Inside an EDM work tank, a wall parts the work chamber from four bays on its left. Please design that wall; we need 120 a year. Datum: tank's front left lower corner, y back, z up.

- **Tank:** inside from y 3 to 713; floor z 3, lid z 407. All edges but the top are welded.
- **Drain bay:** y 83 to 170. Its gate's port is 60 wide and reaches z 90.
- **Return bay:** y 173 to 555. Lid flanges reach 19 into it from both ends.
- **Weir bay:** y 558 to 713, fed from the chamber below the surface.
- **Overflow:** into the return bay, above the working level of z 378. It must pass 80 l/min with the oil below z 404, where the door seal ends.
- **Manifold, chamber side:** four M6 at y 420 and 688, z 332 and 358; a 26.9 mm pipe passes at y 660, z 345.
- **Gauge tube:** from the dry front bay; grommet for a 10 mm hole at y 54, z 385.

Oil: 840 kg/m³.

Three openings decide this wall; the rest is flat sheet. I cut it by laser from 3 mm S235, which welds to the tank and takes the M6 threads directly.

- **Overflow:** a notch from z 380 to the top, 336 mm wide. That fills the return bay between the lid's flanges, with 4 mm to spare at each end. At 80 l/min the oil rises (0.00133 / (1.84 x 0.336))^(2/3) = 0.017 m above it, to z 397, which is 7 mm below the end of the door seal.
- **Drain opening:** 70 mm wide, from the floor to z 100. It is larger than the gate's port, so the gate sets the flow, and the chamber drains to its floor.
- **Weir opening:** 118 mm wide and up to z 290, well below the manifold.
- **Gauge tube's hole:** its top is at z 390, so at the overflow the oil stands 7 mm above it. A push-in grommet alone doesn't seal, and the front bay would not stay dry. So I bed grommet and tube in oil-proof polyurethane sealant, with a closed bead round both on the chamber side. It holds back 17 mm of oil at most, or 840 x 9.81 x 0.017 = 140 Pa, and must cure before the tank is filled. The model shows the bare wall and still lacks this sealant.
- **Strength:** with the oil at z 397, a strip held only at the floor would see 840 x 9.81 x 0.394³ / 6 = 84 N m per metre, or 56 MPa. The bay walls brace the sheet further.

The model, in build123d:

```python
"""Tank partition."""

import math
from build123d import *

ADD, CUT = Mode.ADD, Mode.SUBTRACT
TURNS = {"+Z": (0, 0, 0), "-Z": (180, 0, 0), "+X": (0, 90, 0), "-X": (0, -90, 0), "+Y": (-90, 0, 0), "-Y": (90, 0, 0)}
PIPE_HOLE = 27


def at(x=0, y=0, z=0, way="+Z", spin=0):
    """A place whose own z axis points the given way."""
    return Location((x, y, z), TURNS[way]) * Rot(0, 0, spin)


def grid(xs, ys, zs, way="+Z", spin=0):
    return [at(x, y, z, way, spin) for x in xs for y in ys for z in zs]


def within(frames, places):
    return [frame * place for frame in frames for place in places]


def both(half, middle=0):
    return middle - half, middle + half


TANK_T = 3
CHAMBER_W = 710
TANK_H = 410
PARTITION_X = 226
TANK_W = CHAMBER_W + 2 * TANK_T
GAUGE_WALL_Y, DRAIN_WALL_Y, WEIR_WALL_Y = 80, 170, 558
OVERFLOW_Y, OVERFLOW_Z = (DRAIN_WALL_Y + 26, WEIR_WALL_Y - 26), 380  # fixed overflow: it passes 80 l/min with the oil 7 under the top of the door seal
INLET_Y = 660
MANIFOLD_Z = 345
MANIFOLD = at(PARTITION_X + TANK_T, INLET_Y, MANIFOLD_Z, "+X", 90)
MANIFOLD_T = 40
MANIFOLD_SCREWS = grid((28, -240), both(13), [MANIFOLD_T - 6])
GAUGE_LINE_HOLE = at(PARTITION_X, 54, 385, "+X")
GROMMET_HOLE = 10  # the overflow's oil covers it: grommet and tube are bedded in oil-proof sealant


def outline(points):
    """A face through corners (u, v) or (u, v, radius)."""
    if sum(a[0] * b[1] - b[0] * a[1] for a, b in zip(points, [*points[1:], points[0]])) < 0:
        points = points[::-1]
    with BuildSketch(mode=Mode.PRIVATE) as sketch:
        Polygon(*[p[:2] for p in points], align=None)
        for radius in sorted({p[2] for p in points if len(p) > 2 and p[2]}):
            corners = [p[:2] for p in points if p[2:] == (radius,)]
            fillet([v for v in sketch.vertices() if any(math.dist((v.X, v.Y), c) < 1e-4 for c in corners)], radius)
    return sketch.sketch


def rect(u0, u1, v0, v1, radius=0):
    return [(u0, v0, radius), (u1, v0, radius), (u1, v1, radius), (u0, v1, radius)]


def prism(axis, points, start, end, mode=ADD):
    """An outline extruded along X (y, z), Y (x, z) or Z (x, y)."""
    low, high = sorted((start, end))
    plane = {"X": Plane.YZ.offset(low), "Y": Plane.XZ.offset(-high), "Z": Plane.XY.offset(low)}[axis]
    extrude(plane * outline(points), high - low, dir=plane.z_dir, mode=mode)


def rounds(places, d, z0, z1, mode=ADD):
    """A cylinder along the z axis of each place."""
    with Locations(*within(places, [at(z=(z0 + z1) / 2)])):
        Cylinder(d / 2, abs(z1 - z0), mode=mode)


def tapped_holes(screws, size, grip, depth):
    """Threads that begin a grip's length under screws' heads."""
    rounds(screws, size, -grip - depth, -grip, CUT)


def tank_section(top=TANK_H - TANK_T, corner=TANK_T):
    return [(TANK_T, TANK_T, TANK_T), (TANK_W - TANK_T, TANK_T, TANK_T), (TANK_W - TANK_T, top, corner), (TANK_T, top)]


with BuildPart() as wall:
    prism("X", tank_section(), PARTITION_X, PARTITION_X + TANK_T)
    for opening in (rect(GAUGE_WALL_Y + 10, DRAIN_WALL_Y - 10, -10, 100, 8), rect(WEIR_WALL_Y + 20, TANK_W - 20, -10, 290, 8), rect(*OVERFLOW_Y, OVERFLOW_Z, TANK_H + 10, 4)):
        prism("X", opening, PARTITION_X, PARTITION_X + TANK_T, CUT)
    rounds([MANIFOLD], PIPE_HOLE, -TANK_T, 0, CUT)
    rounds([GAUGE_LINE_HOLE], GROMMET_HOLE, 0, TANK_T, CUT)
    tapped_holes(within([MANIFOLD], MANIFOLD_SCREWS), 6, MANIFOLD_T - 6, TANK_T)

result = wall.part
```
